An electronics housing on a driverless truck is open at the back and needs a lid that also carries the operator's display.

- The housing measures 556 mm wide × 300 mm high outside. Datum: centre of its open edge.
- In each side wall are two M4 threads, 13 mm in from the edge, at z ±100.
- Display: 600 g, body 204 × 134 × 30 mm, fitted from inside. Its screen, 169 × 104 mm, stands 3 mm proud of the body. M4 threads at y ±95, z ±60.
- The display goes in the middle of the lid, facing out.
- Staff take the lid off for service with one tool and must not need to reach inside.
- Indoors, dry; the warm electronics may breathe.
- Quantity: 200 a year.

Two bends are enough. A 2 mm DC01 sheet, laser-cut, gets a 28 mm flange at each side and slips over the housing like a clip. The flanges lie on the side walls without a gap, so they spring slightly as the lid goes on, and four M4 screws from the sides hold it.

The panel stands 2 mm off the housing's edge, because the inner bend radius of 2 mm fills the corner there. Top and bottom have no flange; the 2 mm slots left above and below let warm air move.

The display's opening is 170 × 105 mm, half a millimetre clear of the screen all round. The screen passes through the 2 mm sheet and ends 1 mm proud. Four 4.5 mm holes take its screws from outside, so the display comes off with the lid. The finish is powder coat.

The part in FreeCAD (millimetres):

```python
"""Box lid, drawn in its place on the truck.

The centre of the housing's open edge lies at (-403, 0, 1572); x points into the housing, z up.
"""

import FreeCAD as App
import Part
from FreeCAD import Vector

X, Y = Vector(1, 0, 0), Vector(0, 1, 0)
CLEAR = {3: 3.4, 4: 4.5, 5: 5.5, 6: 6.6, 8: 9, 10: 11, 12: 13.5, 16: 17.5, 20: 22}
SKIN = 2  # covers
BOX_X, BOX_HALF, BOX_Z, LID_LAP = (-403, -227), 278, (1422, 1722), 24
BOX_MID = sum(BOX_Z) / 2
LID_HOLES = [(BOX_X[0] + 13, BOX_MID + dz) for dz in (-100, 100)]
DISPLAY, DISPLAY_HOLES = (170, 105), [(y, BOX_MID + dz) for y in (-95, 95) for dz in (-60, 60)]


def holes(d, starts, way, depth):
    return [Part.makeCylinder(d / 2, depth, Vector(*p), way) for p in starts]


def tray(x, half, radius):
    """A block up to the lid's open edge, its two upright edges at x rounded."""
    block = Part.makeBox(BOX_X[0] + LID_LAP - x, 2 * half, top - foot, Vector(x, -half, foot))
    upright = [e for e in block.Edges
               if abs(e.CenterOfMass.x - x) < 0.01 and abs(e.CenterOfMass.z - BOX_MID) < 0.01]
    return block.makeFillet(radius, upright)


t, half, back, (foot, top) = SKIN, BOX_HALF + SKIN, BOX_X[0] - 2 * SKIN, BOX_Z
lid = tray(back, half, 2 * t).cut(tray(back + t, half - t, t))

window = Part.makeBox(t, DISPLAY[0], DISPLAY[1], Vector(back, -DISPLAY[0] / 2, BOX_MID - DISPLAY[1] / 2))
window = window.makeFillet(3, [e for e in window.Edges if abs(e.CenterOfMass.x - (back + t / 2)) < 0.01])

cuts = holes(CLEAR[4], [(x, -half, z) for x, z in LID_HOLES], Y, 2 * half)
cuts += holes(CLEAR[4], [(back, y, z) for y, z in DISPLAY_HOLES], X, t)
cuts.append(window)
for tool in cuts:
    lid = lid.cut(tool)

result = lid
Part.show(result)
```
